A gas spring behind the knee of our exoskeleton pushes on the shank, and this lug is its lower anchor. It sits on the flat rear face of a 30 mm square tube.

Datum: the face's centre line, level with the spring's lower ball.
- The ball's centre is 13 mm behind the face and 25 mm outboard of the centre line. Its stud has an M8 thread 8 mm long that points inboard, and the collar seats 13 mm from the ball's centre.
- Two M6 screws come out of the tube on the centre line, 22 mm above and below. They stand 8.5 mm proud of the face.

The spring pushes down along the shank with 1.2 kN, rising to about 1.6 kN as the knee bends, when it leans up to 16 degrees toward the tube. It repeats at every step. Twenty a year.

The ball hangs well to one side of the screws, so the lug is loaded in twist as well as shear. At 1.6 kN and 25 mm that is 40 N m in the plane of the face. Screws 44 mm apart answer it with 0.9 kN each.

I mill it from 7075-T6, for the sake of its threads under a load that comes with every step. The foot is 56 mm long and 9 thick, so the screws find 8.5 mm of thread and don't break through.

In the middle a nose rises to 20.5 mm, which leaves 7.5 mm beyond the stud's axis. It tapers from 28 mm wide at the foot to 12 at the top, with 4.2 mm radii at its root for the cutter. The lug runs from 6 mm inboard of the centre line to 12 outboard, where the stud's collar seats. The M8 thread is 10 mm deep for a stud of 8.

The part in build123d (millimetres):

```python
"""Spring lug."""

from functools import cache
from typing import NamedTuple
from build123d import *

PITCH = {3: 0.5, 4: 0.7, 5: 0.8, 6: 1, 8: 1.25, 12: 1.5}
TAP_DEPTH = {"rib": 14, "shelf": 7.5, "tray": 8.5, "stud": 10, "cover": 7, "module": 10, "crank": 12, "post": 11, "saddle": 8.5, "stem": 10}
MILL_RADIUS = 4.2  # hollow corners of milled outlines
LEG_DISC = 36


class Gas(NamedTuple):
    rod: int
    body: int
    body_length: int
    stroke: int
    newtons: int
    ball: int
    thread: int
    reach: int  # from the stud's collar to its ball's centre
    socket: int


KNEE_GAS = Gas(10, 22, 110, 60, 1200, 13, 8, 13, 30)
KNEE_BALL = (49, -146)
LUG_Y, LUG_T, LUG_SCREW = (-6, 12), 9, 22
DOWN = (0, 0, -1)
OUT = (0, 1, 0)
LOW = (Align.CENTER, Align.CENTER, Align.MIN)
CUT = Mode.SUBTRACT


def rounded(corners, radius):
    """A polygon with its corners rounded; a third number is that corner's own radius."""
    with BuildSketch() as sketch:
        turning = sum(a[0] * b[1] - b[0] * a[1] for a, b in zip(corners, [*corners[1:], corners[0]]))
        Polygon(*[c[:2] for c in corners][:: 1 if turning > 0 else -1], align=None)
        for x, y, *own in corners:
            if r := own[0] if own else radius:
                fillet(sketch.vertices().sort_by_distance((x, y, 0))[0], r)
    return sketch.sketch


def bore(d, at, way, depth, point=False):
    """What a drill of diameter d takes out from 'at' along 'way'."""
    with BuildPart() as part:
        with Locations(Plane(at, z_dir=way)):
            Cylinder(d / 2, depth, align=LOW)
            if point:
                with Locations((0, 0, depth)):
                    Cone(d / 2, 0, 0.3 * d, align=LOW)
    return part.part


def tapped(d, at, way, depth):
    """A blind thread, over its deeper core hole."""
    return [bore(d, at, way, depth), bore(round(d - PITCH[d], 1), at, way, depth + 3 * PITCH[d], point=True)]


LUG_STUD = KNEE_BALL[0] - LEG_DISC


@cache
def make_spring_lug():
    """Its x runs along the shank's rear face, its y away from that face, and its z outboard to the knee spring's lower ball."""
    right = [(LUG_SCREW + 6, 0, 1), (LUG_SCREW + 6, LUG_T, 2), (14, LUG_T, MILL_RADIUS), (6, LUG_STUD + 7.5, 5)]
    with BuildPart() as part:
        with BuildSketch(Plane.XY.offset(LUG_Y[0])):
            add(rounded(right + [(-x, y, r) for x, y, r in right[::-1]], 0))
        extrude(amount=LUG_Y[1] - LUG_Y[0])
        add(tapped(KNEE_GAS.thread, (0, LUG_STUD, LUG_Y[1]), DOWN, TAP_DEPTH["stud"]) + [bore(6, (s * LUG_SCREW, 0, 0), OUT, LUG_T) for s in (-1, 1)], mode=CUT)
    return part.part


result = make_spring_lug()
```
